Requirements for the holder of a range sensor that watches the floor for steps ahead of a mobile robot:

- The sensor is a plain barrel, 12 mm across and 12 long. It must look 22° below the horizontal and may not stand proud of the robot's skin.
- The skin is ABS, 3 mm thick, with an 18 mm round hole. It leans so that its outer face already points 3° downward.
- Take the hole's centre on the outer face as datum; the line of sight passes through it.
- Behind the skin, neighbours begin 16 mm to one side, 18 to the other and 18 above.
- The sensor goes in from behind and is glued. Its depth must be set by the holder, not by hand.
- No load but the sensor's 3 g and its lead.
- 240 a year, used indoors.

The skin gives 3° of the dip, so the bore has to lean another 19° to the hole's axis. A tilted stepped bore in a small body suits nylon powder printing: it needs no tool and no support.

A 17.7 mm spigot fills the 18 mm hole flush with the skin, and a 10 mm thick flange behind it is bonded to the inner face. The sensor slides into a 12.3 mm bore until it meets a shoulder, 4.5 mm behind the datum. In front of that a 9 mm opening leaves its view free.

Because the bore leans, its axis has climbed 4.5 mm by the flange's back. A round flange of 12 mm radius would leave 1 mm of wall above it there. I square the top off at 14 mm, which leaves 3 mm, and the flat also shows which way up the holder goes.

The model, in FreeCAD:

```python
"""Cliff mount."""

import FreeCAD as App
import Part
from FreeCAD import Vector

DRAFT = 3
SKIRT_WALL = 3.0
CLIFF_DIP = 22
CLIFF_HOLE = 18
CLIFF_D = 12
CLIFF_SUNK = 4.5

CLIFF_AIM = App.Placement(Vector(0, 0, 0), App.Rotation(Vector(1, 0, 0), CLIFF_DIP - DRAFT)) * App.Placement(
    Vector(0, 0, -CLIFF_SUNK), App.Rotation()
)


def make_cliff_mount():
    """Bonded into the skin, flat side up; it aims a range sensor at the floor ahead.

    The origin is the hole's centre on the skin's outer face; z points out of the skin, and y up along it.
    """
    behind = SKIRT_WALL + 0.1
    right, left = Vector(12, 0, -behind), Vector(-12, 0, -behind)
    top_right, top_left = Vector(12, 14, -behind), Vector(-12, 14, -behind)
    outline = Part.Wire([
        Part.Arc(left, Vector(0, -12, -behind), right).toShape(),
        Part.LineSegment(right, top_right).toShape(),
        Part.LineSegment(top_right, top_left).toShape(),
        Part.LineSegment(top_left, left).toShape(),
    ])
    body = Part.Face(outline).extrude(Vector(0, 0, -10))
    peg = Part.makeCylinder((CLIFF_HOLE - 0.3) / 2, behind, Vector(0, 0, -behind))
    p = body.fuse(peg).removeSplitter()

    pocket = Part.makeCylinder(CLIFF_D / 2 + 0.15, 20, Vector(0, 0, -20))
    window = Part.makeCylinder(CLIFF_D / 2 - 1.5, 20, Vector(0, 0, -10))
    for tool in (pocket, window):
        p = p.cut(tool.transformed(CLIFF_AIM.toMatrix()))
    return p.removeSplitter()


result = make_cliff_mount()
Part.show(result)
```
